Two of the lines into our waste cap are 3.2 mm capillaries from chromatographs. Each needs a fitting that holds the tube and seals round it, tightened with the fingers to about 0.2 N m.

The port is in PTFE. Depths are from its mouth: 1/4-28 UNF (6.35 x 0.907 mm) tapped to 6.1 mm; a flat floor at 7.5 mm; in the floor a 30 degree cone, 4.5 mm across at its top; then a 3.4 mm passage. The tube goes right through and on into the cap. The nearest port's centre is 16 mm away, and fingers must still reach the fitting.

There is no pressure. Methanol, acetonitrile, ethanol and water touch the fitting at 5 to 60 °C. With two in each cap we use 12,000 a year.

One piece can be both screw and ferrule. PFA resists the solvents as PTFE does, but it melts and can be injection moulded. The ferrule's bore is drilled afterwards.

The nose tapers at the cone's 30 degrees, from 5.1 to 3.9 mm. Its bore is 3.1 mm, 0.1 mm tight on the tube, and its wall at the tip is only 0.4 mm, so the cone closes it easily. Above the ferrule the hole widens past 3.3 mm and the tube slides freely.

When the nose is wedged 0.3 mm into the cone, the flange is still 0.9 mm off the port's mouth. That leaves one turn to close the ferrule. The head is 8.2 mm across with six hollows for the fingers.

The shank is the weak spot. With a friction factor of 0.2, 0.2 N m puts about 157 N on 12.8 mm², or 12 MPa, close to PFA's yield. No wrench should be used.

The part in FreeCAD (millimetres):

```python
"""Blue fitting. A hollow screw; its slender nose is the ferrule, which the port's cone closes on the capillary. Undrilled, it is the blind plug."""

from math import cos, radians, sin, tan

import FreeCAD as App
import Part
from FreeCAD import Vector

UNF = (6.35, 0.907)  # 1/4-28 capillary port
CAPILLARY_FLOOR = 7.5
SEAT_D, SEAT_ANGLE = 4.5, 30  # the cone in a capillary port's flat floor, which closes the ferrule
FITTING_H, FITTING_D, FITTING_AF, FITTING_GAP, FITTING_FLANGE, FITTING_NECK = 7.3, 8.4, 7, 0.9, 1, 0.7
FITTING_THREAD_L, NOSE_D, NOSE_TIP_D, FITTING_WAIST, FERRULE_TOP = 5.2, 5.1, 3.9, -5.2, -6.6
NOSE_BITE = 0.3  # how far the empty ferrule is wedged into its seat; a further turn is free to close it on a tube
BORES = {"green": 1.55, "violet": 2.25, "blue": 3.1}  # of the ferrules: tight on capillaries of 1.6, 2.3 and 3.2


def turned(*profile):
    """A profile of (radius, height) revolved about Z."""
    points = [Vector(r, 0, z) for r, z in profile]
    section = Part.Face(Part.makePolygon(points + points[:1]))
    return section.revolve(Vector(0, 0, 0), Vector(0, 0, 1), 360)


def seat_z(d):
    """The height, from the port's mouth, at which a ferrule's seat has that diameter."""
    return (d - SEAT_D) / 2 / tan(radians(SEAT_ANGLE / 2)) - CAPILLARY_FLOOR


NOSE_Z, NOSE_TIP_Z = (seat_z(d) - NOSE_BITE for d in (NOSE_D, NOSE_TIP_D))
bore = BORES["blue"]

shank, tip, flange = UNF[0] / 2, NOSE_TIP_Z, FITTING_GAP + FITTING_FLANGE
head_z = flange + FITTING_NECK
head_h = FITTING_H - head_z
head = Part.makeCylinder(FITTING_D / 2 - 0.1, head_h, Vector(0, 0, head_z))
for i in range(6):
    a = radians(60 * i)
    r = FITTING_AF / 2 + 9
    head = head.cut(Part.makeCylinder(9, head_h, Vector(r * cos(a), r * sin(a), head_z)))

body = turned((0, tip), (NOSE_TIP_D / 2, tip), (NOSE_D / 2, NOSE_Z), (NOSE_D / 2, -FITTING_THREAD_L - 0.5), (shank, -FITTING_THREAD_L),
              (shank, FITTING_GAP), (FITTING_D / 2, FITTING_GAP), (FITTING_D / 2, flange), (FITTING_AF / 2 - 0.1, flange),
              (FITTING_AF / 2 - 0.1, FITTING_H), (0, FITTING_H))
fitting = body.fuse(head).removeSplitter()
fitting = fitting.cut(turned((0, FERRULE_TOP), (0.6, FERRULE_TOP), (1.67, FITTING_WAIST), (1.8, FITTING_H - 0.5), (2.2, FITTING_H), (0, FITTING_H)))
if bore:
    fitting = fitting.cut(Part.makeCylinder(bore / 2, -tip, Vector(0, 0, tip)))

result = fitting.removeSplitter()
Part.show(result)
```
